A small DC motor in a robot vacuum's wheel drive needs a pinion on its 2 mm shaft, which has a straight knurl 2.08 mm over its ridges. The pinion meshes with an acetal wheel of 36 teeth, module 0.5 and shift −0.3, at 11.5 mm between axes, lying 2.9 to 4.6 mm from the motor's face. An encoder magnet's hub rests on the pinion's outer end, 5.8 mm from that face. Motor and pinion are fitted together through a 6.52 mm hole. The motor runs at up to 6,000 rpm, gets warm and stalls at 18 mN m; 1,000,000 pinions are needed a year.

The pinion has to stay tight on a warm shaft with only about 1 mm of material between bore and tooth roots. A plastic one would creep and loosen there. Brass C360 holds the press fit and cuts fast: the blank is turned and reamed from bar, then hobbed.

Ten teeth follow from the centre distance, 2 × 11.5 / 0.5 − 36. A shift of +0.3 matches the wheel and strengthens the roots. It brings the outside to 6.3 mm, which still passes the 6.52 mm hole.

The length is 3.2 mm, from 2.6 to 5.8 mm off the motor's face. That covers the 1.7 mm wheel with its end play, and the rest adds grip on the knurl. The 2 mm bore has a 0.2 mm chamfer at one end to start the press.

The part in CadQuery (millimetres):

```python
"""Motor pinion. Z = 0 is its outer end, 5.8 from the motor's face; +Z runs toward the motor, which the chamfered end faces."""

import math
import cadquery as cq

MOTOR_SHAFT_D = 2
MODULE, COUNT = 0.5, 10
PRESSURE_ANGLE = 20
SHIFT = 0.3
PINION_BACKLASH = 0.04  # taken off the teeth of the motor's cut pinion
ROOT_RADIUS = 0.25  # modules
PINION_Z = (22.6, 25.8)  # the pinion's ends as heights in the gearbox, where the motor's face is at 20
LEAD_IN = 0.2

width = PINION_Z[1] - PINION_Z[0]
pitch_r, angle = MODULE * COUNT / 2, math.radians(PRESSURE_ANGLE)
base = pitch_r * math.cos(angle)
tip = pitch_r + MODULE * (1 + SHIFT)
root = pitch_r - MODULE * (1.25 - SHIFT)
mid = base + 0.4 * (tip - base)
thick = MODULE * (math.pi / 2 + 2 * SHIFT * math.tan(angle)) - PINION_BACKLASH


def polar(r, angle):
    return r * math.cos(math.radians(angle)), r * math.sin(math.radians(angle))


def involute(a):
    return math.tan(a) - a


def half(r):
    """Half the angle that a tooth takes up at the radius r, in degrees."""
    return math.degrees(thick / (2 * pitch_r) + involute(angle) - involute(math.acos(base / r)))


def gear_outline():
    """An involute spur gear's outline, with a tooth on +x."""
    outline = cq.Workplane("XY").moveTo(*polar(root, -half(base)))
    for k in range(COUNT):
        a = k * 360 / COUNT
        if k:
            outline = outline.lineTo(*polar(root, a - half(base)))
        outline = (
            outline.lineTo(*polar(base, a - half(base)))
            .threePointArc(polar(mid, a - half(mid)), polar(tip, a - half(tip)))
            .lineTo(*polar(tip, a + half(tip)))
            .threePointArc(polar(mid, a + half(mid)), polar(base, a + half(base)))
            .lineTo(*polar(root, a + half(base)))
        )
    return outline.close()


result = (
    gear_outline()
    .extrude(width)
    .edges("|Z")
    .filter(lambda e: math.hypot(e.Center().x, e.Center().y) < root + 0.001)
    .fillet(ROOT_RADIUS * MODULE)
    # the shaft's bore, with a chamfer at its mouth
    .faces(">Z")
    .workplane(origin=(0, 0, 0))
    .cskHole(MOTOR_SHAFT_D, MOTOR_SHAFT_D + 2 * LEAD_IN, 90)
)
```
